Two D-sub sockets sit on a circuit board 20 mm behind the outer face of a 2 mm panel, too deep for their plugs, so a part is needed that closes the panel's 43 x 70 mm window, corners R3.5, and holds the sockets where plugs can reach them. From the window's centre on the outer face, with y along its length and z inwards, the sockets' flanges seat at z = 14, with shells 6 mm forward: the 25-way at x = 9.5 with jack screws at y = ±23.52, the 9-way at x = -8.5 with jack screws at y = ±12.5, and an M2 board screw at (-12.5, -25). M3 studs stand on the panel at (±14, ±39.5), and the room behind it is 60 x 90 mm; plugs push with 85 N, all touchable metal must be earthed, and 400 sets are built a year.

The sockets' seat lies 12 mm behind the panel's back, so the part is an open box of that depth, 51 x 88 mm outside. Its pocket repeats the window, 43 x 70 mm with R3.5 corners, so no step shows and a 6 mm cutter can reach them. It is milled from 6061-T6; 400 a year would hardly pay for a casting tool.

The floor is 1.5 mm thick. A thicker one would hide more of the socket shells, which stand 6 mm forward of their flanges, and shorten the plugs' grip. It is strong enough: half of 85 N on one jack screw, 11.5 mm from the end wall, bends a 20 mm strip to 42.5 x 11.5 / (20 x 1.5² / 6) = 65 MPa, against a yield near 275 MPa.

Two D-shaped openings, 11.4 mm high, pass the plugs' shells. The end walls are 9 mm thick to take the 3.4 mm stud holes; the side walls need only 4 mm. The black anodising is masked at the contacts, so the studs earth the well.

The part in CadQuery (millimetres):

```python
"""Socket well. z = 0 is the panel's outer face, but the window's centre lies at x = 13.5 (WELL_Y), so each x here is 13.5 more than in the brief."""

from math import radians, tan
import cadquery as cq

BOTH = (-1, 1)
CLEAR = {2: 2.4, 3: 3.4, 4: 4.5, 5: 5.5}
SHEET = 2
WELL_Y, WELL_CUT, WELL_SIZE, WELL_R, WELL_FLOOR = 13.5, (43, 70), (51, 88), 3.5, 1.5
SOCKETS = {25: (23, 38.4, 47.04), 9: (5, 16.3, 25)}  # D-sub: place, shell, jack screws
SOCKET_CUTS = {25: (42.5, 11.4), 9: (20.5, 11.4)}  # rear-mount cut-outs (IEC 60807-3), which pass the plugs' shells
JACK_HOLE = 3.1
JACKS = [(y, s * jacks / 2) for y, _, jacks in SOCKETS.values() for s in BOTH]
WELL_SCREW = (1, -25)
WELL_STUDS = [(WELL_Y + s * 14, t * 39.5) for s in BOTH for t in BOTH]  # where the panel's studs pass through
CONTROL_LIFT = 20
SOCKET_LIFT = 6
WELL_BACK = CONTROL_LIFT - SOCKET_LIFT


def prism(section, y, z0, z1):
    return cq.Workplane("XY", origin=(y, 0, z0)).placeSketch(section).extrude(z1 - z0)


def oblong(size, r):
    return cq.Sketch().rect(*size).vertices().fillet(r)


def d_shape(length, height):
    """Outline of a D-sub shell, whose ends slope at 10 degrees."""
    h, slope, r = height / 2, height * tan(radians(10)), height / 4
    corners = [(h, -length / 2), (h, length / 2), (-h, length / 2 - slope), (-h, slope - length / 2)]
    return cq.Sketch().polygon(corners + corners[:1]).vertices().fillet(r)


def socket_window(ways):
    """The cut-out has its length on the line of the jack screws."""
    length, height = SOCKET_CUTS[ways]
    return d_shape(length + height * tan(radians(10)), height)


well = prism(oblong(WELL_SIZE, WELL_R), WELL_Y, SHEET, WELL_BACK)
well = well.cut(prism(oblong(WELL_CUT, WELL_R), WELL_Y, SHEET, WELL_BACK - WELL_FLOOR))
for ways, (y, _, _) in SOCKETS.items():
    well = well.cut(prism(socket_window(ways), y, SHEET, WELL_BACK))

result = (
    well.faces(">Z").workplane(origin=(0, 0, 0))
    .pushPoints(WELL_STUDS).hole(CLEAR[3])
    .pushPoints(JACKS).hole(JACK_HOLE)
    .pushPoints([WELL_SCREW]).hole(CLEAR[2])
)
```
